A cleaning robot needs a tank for 50 litres of solution, standing on a steel shelf.

Datum: the shelf's top, at the tank's centre; x to the right, y to the rear. The room is 460 mm wide, 275 mm deep and 518 mm high, up to a steel top plate. Foam pads under that plate, 25 mm thick when free, fill a gap of 16 mm and accept 5 mm of error either way. The shelf, 5 mm thick, has two 101 mm holes at (±100, 0), free below for 10 mm.

People fill it from above through a 160 mm hole in the top plate, over the centre. The mouth takes a 110 mm push-in cap and must stand at least 540 mm up.

Connections: pump outlet (39, 81) and drain (178, 81), both below, for 25 mm fittings; a 22 mm level switch on the right side, 57 mm up; and a 32 mm overflow pipe that passes right through at (-135, 88). For these the shelf has 56 mm holes at the outlet and the pipe, and at the drain a slot 56 mm wide and 76 mm long from front to rear, centred on (178, 91). The top plate has a 42 mm hole for the pipe.

200 a year, with little money for tools.

Fifty litres in a narrow, tall room means big flat faces. At 200 a year, rotational moulding makes such a hollow body in one piece from a cheap tool. HDPE suits it: detergents don't dissolve it, and the fittings and overflow pipe can be welded in. Detergents can crack it under lasting stress, though, so it must be a moulding grade with high resistance to stress cracking.

The body is 440 × 268 × 502 mm with 5 mm walls and holds 51 litres brimful. Water loads a big face with about 0.44 × 0.50 m × 2.5 kPa = 550 N, so three waists, 16 mm deep, run round the body and stiffen it.

Moulded sizes scatter. Two conical feet, 100 mm wide at the root and 10 mm deep, centre themselves in the shelf's holes whatever the shrinkage, and the foam pads take up the height.

A neck of 150 mm passes the top plate with 5 mm to spare all round and ends 549 mm up. The 110 mm mouth is routed afterwards, and the ports are drilled, since moulded holes would be inaccurate.

CAD program (CadQuery, mm):

```python
"""Solution tank.
The tank's centre is at x = y = 0, as in the brief, but z counts from the floor: the shelf's top is at z = 503.
The y values among the constants count from another origin, in which the tank's centre lies at -206."""

from math import atan2, tan
import cadquery as cq

SIDES = (1, -1)
DRAIN_Z = 452
COCK_AT = (178, DRAIN_Z)
STRAINER_AT = (47, 424)
STRAINER_PORT = 8
SHELF_Z = 498
SHELF_T = 5
TANK_HALF, TANK_Z, TANK_R, TANK_EDGE, TANK_WALL = 220, (SHELF_Z + SHELF_T, 1005), 40, 22, 5
TANK_WAISTS, WAIST, WAIST_R = (625, 745, 865), (24, 28, 16), 15
CLEAN_Y = (-340, -72)
FOOT_X = 100
TANK_FOOT = (100, 64, 10)
NECK_Z = 1052
NECK_R = 8
CLEAN_NECK = 150
CLEAN_MOUTH = 110
OUTLET_AT = (STRAINER_AT[0] - STRAINER_PORT, -125)
CLEAN_DRAIN_AT = (COCK_AT[0], -125)
FITTING_D, LEVEL_AT, LEVEL_D = 25, (-206, 560), 22
OVERFLOW_D = 32
OVERFLOW_AT = (-135, -118)

CLEAN_MID = (CLEAN_Y[0] + CLEAN_Y[1]) / 2


def tank_body(inset):
    """A tank as moulded, with two conical feet, a neck and three deep waists against the water's weight; with inset, the room inside it."""
    half_x, half_y, (z0, z1), r = TANK_HALF - inset, (CLEAN_Y[1] - CLEAN_Y[0]) / 2 - inset, TANK_Z, TANK_R - inset
    flat, slope, depth = WAIST

    def rounded(z, sunk):
        sketch = cq.Sketch().rect(2 * (half_x - sunk), 2 * (half_y - sunk)).vertices().fillet(r - sunk)
        return sketch.moved(cq.Location((0, 0, z)))

    spread = inset * tan(atan2(depth, slope) / 2)
    levels = [
        (z + s * (flat / 2 + run + spread), sunk)
        for z in TANK_WAISTS
        for s, run, sunk in ((-1, slope, 0), (-1, 0, depth), (1, 0, depth), (1, slope, 0))
    ]
    sections = [rounded(*level) for level in ((z0 + inset, 0), *levels, (z1 - inset, 0))]
    body = cq.Workplane("XY").placeSketch(*sections).loft(ruled=True)
    for hollow, radius in ((True, WAIST_R + inset), (False, WAIST_R - inset)):
        heights = [z for z, sunk in levels if bool(sunk) == hollow]
        body = body.edges().filter(
            lambda e: any(abs(e.startPoint().z - z) + abs(e.endPoint().z - z) < 0.01 for z in heights)
        ).fillet(radius)
    body = body.faces("<Z or >Z").edges().fillet(TANK_EDGE - inset)

    neck = (
        cq.Workplane("XY", origin=(0, 0, z1 - inset))
        .circle(CLEAN_NECK / 2 - inset)
        .extrude(NECK_Z - z1)
    )
    body = (
        body.union(neck)
        .edges(cq.selectors.NearestToPointSelector((0, 0, z1 - inset)))
        .fillet(NECK_R - 3 + inset)
        .faces(">Z").edges().fillet(NECK_R - inset)
    )

    wide, narrow, high = TANK_FOOT
    less = inset * tan(atan2(high, (wide - narrow) / 2) / 2)
    for s in SIDES:
        foot = cq.Solid.makeCone(
            narrow / 2 - less, wide / 2 - less, high, cq.Vector(s * FOOT_X, 0, z0 + inset - high)
        )
        body = body.union(cq.Workplane(obj=foot))
    return body


def clean_tank_holes():
    """Workplane at the hole's centre on the outer face, diameter, depth along the workplane's normal."""
    deep = TANK_WALL + 1
    x, y = OVERFLOW_AT[0], OVERFLOW_AT[1] - CLEAN_MID
    return [
        *(
            (cq.Workplane("XY", origin=(at[0], at[1] - CLEAN_MID, TANK_Z[0])), FITTING_D, deep)
            for at in (OUTLET_AT, CLEAN_DRAIN_AT)
        ),
        (cq.Workplane("YZ", origin=(TANK_HALF, LEVEL_AT[0] - CLEAN_MID, LEVEL_AT[1])), LEVEL_D, -deep),
        (cq.Workplane("XY", origin=(x, y, TANK_Z[0])), OVERFLOW_D, deep),
        (cq.Workplane("XY", origin=(x, y, TANK_Z[1])), OVERFLOW_D, -deep),
    ]


mouth = cq.Workplane("XY", origin=(0, 0, NECK_Z)).circle(CLEAN_MOUTH / 2).extrude(-TANK_WALL)

tank = tank_body(0).cut(tank_body(TANK_WALL)).cut(mouth)
for plane, d, depth in clean_tank_holes():
    tank = tank.cut(plane.circle(d / 2).extrude(depth))

result = tank
```
